We need the base plate of a 5.2 kg laboratory platform that floats on three air bearings; two a year. Measured from its centre, the bearings' M6 screws stand at radius 128 mm and the legs' M5 and M3 screws at 154 and 166 mm, all at 60°, 180° and 300°. On each diagonal a thruster bracket takes two 3 mm dowels at 140 and 171 mm, standing 3 mm proud, and four M3 screws at 142 and 166 mm, 7.5 mm to each side. A docking fork seats on a 350 mm rim, with a 7.7 mm round key at its +x point. Two 21 mm filter bowls hang through at (17, −149) and (−8, 139), and 6 mm air tubes pass through at (42, −100), (−39, 97) and the centre, where a manifold's 12 mm release collar also stands 2.5 mm up into the plate. Boards, manifolds and other units need 27 more M3 screws; stands and an air distributor take ten from below. Students must see the tubes underneath, and bare boards sit close above.

The plate has to be clear, insulating and tough enough for threads, which points to polycarbonate; acrylic cracks more easily at tapped holes. At 350 mm across and 6 mm thick it weighs 0.68 kg and gives the 27 M3 threads two diameters of depth. Highly loaded screws get plain clearance holes instead: 6.6 mm for the bearings, 5.5 mm for the leg bolts, 3.4 mm for the brackets and stands.

I mill it from sheet in one set-up, so every feature either passes through or opens from the top. The dowel holes are 3 mm deep, half a 6 mm pin. The filter bowls get 26 mm windows, 2.5 mm clear all round, and the tubes 14 mm holes. An 8 mm half-round notch in the rim at +x stops the docking fork from creeping round.

The model, in build123d:

```python
"""Base disc."""

import math
from build123d import *

CLEAR = {2.5: 2.9, 3: 3.4, 4: 4.5, 5: 5.5, 6: 6.6}
BASE_D, BASE_T, BASE_TOP = 350, 6, 40
BASE_UNDER = BASE_TOP - BASE_T
CORNERS = (0, 90, 180, 270)  # the four thruster units
LEG_ANGLES = (60, 180, 300)
TUBE_PASSES = [(42, -100), (-39, 97), (0, 0)]
TUBE_PASS_D = 14
RIM_NOTCH_D = 8  # clocks the docking fork
PAD_CIRCLE_R = 128
STUD_D = 6
LEG_BOLT_R = 154
LEG_TOE_R = 166
ARM_SCREWS = [(r, y) for r in (142, 166) for y in (-7.5, 7.5)]
ARM_DOWELS = (140, 171)
DOWEL = (3, 6)
CRADLE_X = (62, 123)
CRADLE_SCREW_Y = 28
FILTER_Z = 93
FILTER_PLACES = [(17, -149, 0), (-8, 139, 180)]  # x, y, turn
FILTER_PASS_D = 26
ANGLE_SCREWS = (-8, 8)
STAND_SCREW_Y = 34
DISTRIBUTOR_AT = (-144, -55)
DISTRIBUTOR_SCREWS = (-8, 24)
RELIEF_AT = (0, -48)
RELIEF_SCREWS = [(-5, -4.5), (-5, 4.5)]
MANIFOLD_H = 16
MANIFOLD_PITCH = 13
MANIFOLD_SCREW_Y = 8.5
PAD_MANIFOLD_AT = (-60, 0)
PAD_MANIFOLD_TURN = 135
RELAY_R = 107
RELAY_SCREWS = [(8, -20), (8, 20)]
UNO_HOLES = [(-20.3, -24.1), (-19.1, 24.1), (31.7, -19), (31.7, 8.9)]
UNO_SCREWED = [UNO_HOLES[0], *UNO_HOLES[2:]]  # the second hole has no room for an M3 head
UNO_AT = (-66, -11)  # where its plugs have headroom
POWER_AT = (0, 64)
POWER_HOLES = [(x, y) for x in (-29, 29) for y in (-22, 22)]
CONVERTERS = [(0, -70), (0, -94)]
CONVERTER_SCREW_X = 25
BATTERY_AT = (-125, 35)
TRAY_SCREW_X = 20
CUT = Mode.SUBTRACT
UP = (Align.CENTER, Align.CENTER, Align.MIN)


def turn(point, angle):
    """A point of the plan, turned about z."""
    c, s = math.cos(math.radians(angle)), math.sin(math.radians(angle))
    return (point[0] * c - point[1] * s, point[0] * s + point[1] * c)


def spot(place, point):
    """Where a point of a placed piece lies."""
    return tuple((place * Pos(*point)).position)


def posts(d, points, span, mode=Mode.ADD):
    with Locations(*[(x, y, min(span)) for x, y in points]):
        Cylinder(d / 2, abs(span[1] - span[0]), align=UP, mode=mode)


def holes(d, points, span):
    posts(d, points, span, CUT)


ARM_HOLES = [turn(p, 45) for p in ARM_SCREWS]
ARM_DOWEL_HOLES = [turn((r, 0), 45) for r in ARM_DOWELS]
FILTERS = [Pos(x, y, FILTER_Z) * Rot(0, 0, a) for x, y, a in FILTER_PLACES]
RELAYS = [Rot(0, 0, a + 45) * Pos(RELAY_R, 0, BASE_TOP) for a in CORNERS]
DISTRIBUTOR = Pos(*DISTRIBUTOR_AT, BASE_TOP)
MANIFOLD_Z = BASE_UNDER - MANIFOLD_H / 2
JET_MANIFOLD, PAD_MANIFOLD = Pos(0, 0, MANIFOLD_Z), Pos(*PAD_MANIFOLD_AT, MANIFOLD_Z) * Rot(0, 0, PAD_MANIFOLD_TURN)
JET_MANIFOLD_SCREWS = [(-MANIFOLD_PITCH, -MANIFOLD_SCREW_Y), (MANIFOLD_PITCH, MANIFOLD_SCREW_Y)]
PAD_MANIFOLD_SCREWS = [(-MANIFOLD_SCREW_Y, -MANIFOLD_SCREW_Y), (MANIFOLD_SCREW_Y, MANIFOLD_SCREW_Y)]
CONTROLLER = Pos(*UNO_AT, 0) * Rot(0, 0, 180)
STUD_HOLES = [turn((PAD_CIRCLE_R, 0), a) for a in LEG_ANGLES]
LEG_BOLT_HOLES = [turn((LEG_BOLT_R, 0), a) for a in LEG_ANGLES]
LEG_TOE_HOLES = [turn((LEG_TOE_R, 0), a) for a in LEG_ANGLES]
BRACKET_HOLES = [turn(p, a) for a in CORNERS for p in ARM_HOLES]
DOWEL_HOLES = [turn(p, a) for a in CORNERS for p in ARM_DOWEL_HOLES]
CRADLE_HOLES = [(x, y) for x in CRADLE_X for y in (-CRADLE_SCREW_Y, CRADLE_SCREW_Y)]
STAND_HOLES = [spot(f, (x, STAND_SCREW_Y, 0))[:2] for f in FILTERS for x in ANGLE_SCREWS]
DISTRIBUTOR_HOLES = [spot(DISTRIBUTOR, (x, 0, 0))[:2] for x in DISTRIBUTOR_SCREWS]
RELAY_HOLES = [spot(r, (x, y, 0))[:2] for r in RELAYS for x, y in RELAY_SCREWS]
POWER_BASE_HOLES = [(POWER_AT[0] + x, POWER_AT[1] + y) for x, y in POWER_HOLES]
CONVERTER_HOLES = [(x + s * CONVERTER_SCREW_X, y) for x, y in CONVERTERS for s in (-1, 1)]
CONTROLLER_HOLES = [spot(CONTROLLER, (x, y, 0))[:2] for x, y in UNO_SCREWED]
RELIEF_HOLES = [(RELIEF_AT[0] + x, RELIEF_AT[1] + y) for x, y in RELIEF_SCREWS]
TRAY_HOLES = [(BATTERY_AT[0] + x, BATTERY_AT[1]) for x in (-TRAY_SCREW_X, TRAY_SCREW_X)]
MANIFOLD_HOLES = [spot(m, (x, y, 0))[:2] for m, screws in ((JET_MANIFOLD, JET_MANIFOLD_SCREWS), (PAD_MANIFOLD, PAD_MANIFOLD_SCREWS)) for x, y in screws]
BASE_TAPPED = [*RELAY_HOLES, *CONTROLLER_HOLES, *POWER_BASE_HOLES, *CONVERTER_HOLES, *RELIEF_HOLES, *TRAY_HOLES, *MANIFOLD_HOLES]  # M3
BASE_DRILLED = {CLEAR[3]: [*BRACKET_HOLES, *LEG_TOE_HOLES, *CRADLE_HOLES, *STAND_HOLES, *DISTRIBUTOR_HOLES], CLEAR[5]: LEG_BOLT_HOLES, CLEAR[STUD_D]: STUD_HOLES}
BASE_WINDOWS = {TUBE_PASS_D: TUBE_PASSES, FILTER_PASS_D: [p[:2] for p in FILTER_PLACES]}

with BuildPart() as disc:
    Cylinder(BASE_D / 2, BASE_T, align=UP)
    for d, points in (*BASE_DRILLED.items(), *BASE_WINDOWS.items(), (3, BASE_TAPPED), (RIM_NOTCH_D, [(BASE_D / 2, 0)])):
        holes(d, points, (0, BASE_T))
    holes(DOWEL[0], DOWEL_HOLES, (BASE_T - DOWEL[1] / 2, BASE_T))

result = disc.part
```
